A sun lens hangs in front of the left clear lens of a pair of spectacles and lifts about a side-to-side screw. This part carries that screw on top of the fixed nickel silver rim, which is 2.7 mm deep and 26.05 mm in outer radius. From the screw's axis, the top of the rim is 2.1 mm down and its front face 0.35 mm back. The moving eye, 1.4 mm in radius, is 1.6 mm wide with its washers, and needs 0.2 mm of room to turn. The M1.4 × 0.3 screw has its head on the outer side and thread on its last 1.5 mm only; it must squeeze the eye with about 37 N. At 100° of lift a flat heel on the eye, 1.6 mm below the axis and reaching 1.4 mm from it, needs a firm stop against a 2 N push 54 mm away. 100,000 a year.

The squeeze has to come from the screw, so I use two ears with a slot between them: a thin outer ear that the head draws in, and a thicker tapped one toward the nose. They are 0.8 and 1.2 mm, and 1.2 mm holds four turns of the 0.3 mm thread. The outer hole is 1.5 mm, so the screw slides through it.

The slot is 1.6 mm wide, and its floor lies 1.6 mm below the axis. That clears the turning eye by 0.2 mm and is also the stop: the heel lands flat on it with about 2 × 54 / 1.4 = 77 N.

The part is nickel silver, sawn from drawn profile and then slotted, drilled and tapped, so it has one outline along its 3.6 mm width. Its foot starts level with the rim's front face and runs 2.55 mm back along the top, for brazing. A small lip stands at the rear of each ear.

The part in CadQuery (millimetres):

```python
"""Left flip fork. The tapped ear is toward the nose."""

import math

import cadquery as cq

LEFT = 1
EDGE_R = 0.2
RIM_GAP = 0.7  # between the fixed rim and the closed flip rim
SCREW, CLEAR_D = (1.4, 0.3, 2.3, 0.5), 1.5
BARREL_R, PLAY = 1.4, 0.1
TAPPED_T, SLOT_W, EAR_T = 1.2, 1.6, 0.8
SWEEP_R = BARREL_R + 2 * PLAY
HEAD_Z, HINGE_W = SLOT_W / 2 + EAR_T, TAPPED_T + SLOT_W + EAR_T
FLIP_RISE = 2.1  # height of the axis above the rims
FOOT_H = 1
LIP_X, LIP_T, LIP_H = 2.4, 0.5, 1.8

side = LEFT
foot_x = RIM_GAP / 2
head = cq.Workplane("XY", origin=(0, 0, side * HEAD_Z))

# About the axis, with X to the rear and Y up.
ears = (
    head.moveTo(foot_x, -FLIP_RISE)
    .lineTo(foot_x + LIP_X, -FLIP_RISE)
    .lineTo(foot_x + LIP_X, FOOT_H - FLIP_RISE)
    .lineTo(BARREL_R, FOOT_H - FLIP_RISE)
    .lineTo(BARREL_R, 0)
    .threePointArc((-BARREL_R, 0), (foot_x, -math.sqrt(BARREL_R**2 - foot_x**2)))
    .close()
    .extrude(-side * HINGE_W)
)
lip = (
    head.center(LIP_X + LIP_T / 2, LIP_H / 2 - FLIP_RISE)
    .rect(LIP_T, LIP_H)
    .extrude(-side * HINGE_W)
    .edges("|Z")
    .fillet(EDGE_R)
)
slot = cq.Workplane("XY", origin=(0, -SWEEP_R, 0)).box(
    2 * HINGE_W, HINGE_W, SLOT_W, centered=(True, False, True)
)
tap_hole = cq.Workplane("XY").circle(SCREW[0] / 2).extrude(HINGE_W, both=True)
clear_hole = cq.Workplane("XY").circle(CLEAR_D / 2).extrude(side * 2 * HEAD_Z)

result = ears.union(lip).cut(slot).cut(tap_hole).cut(clear_hole)
```
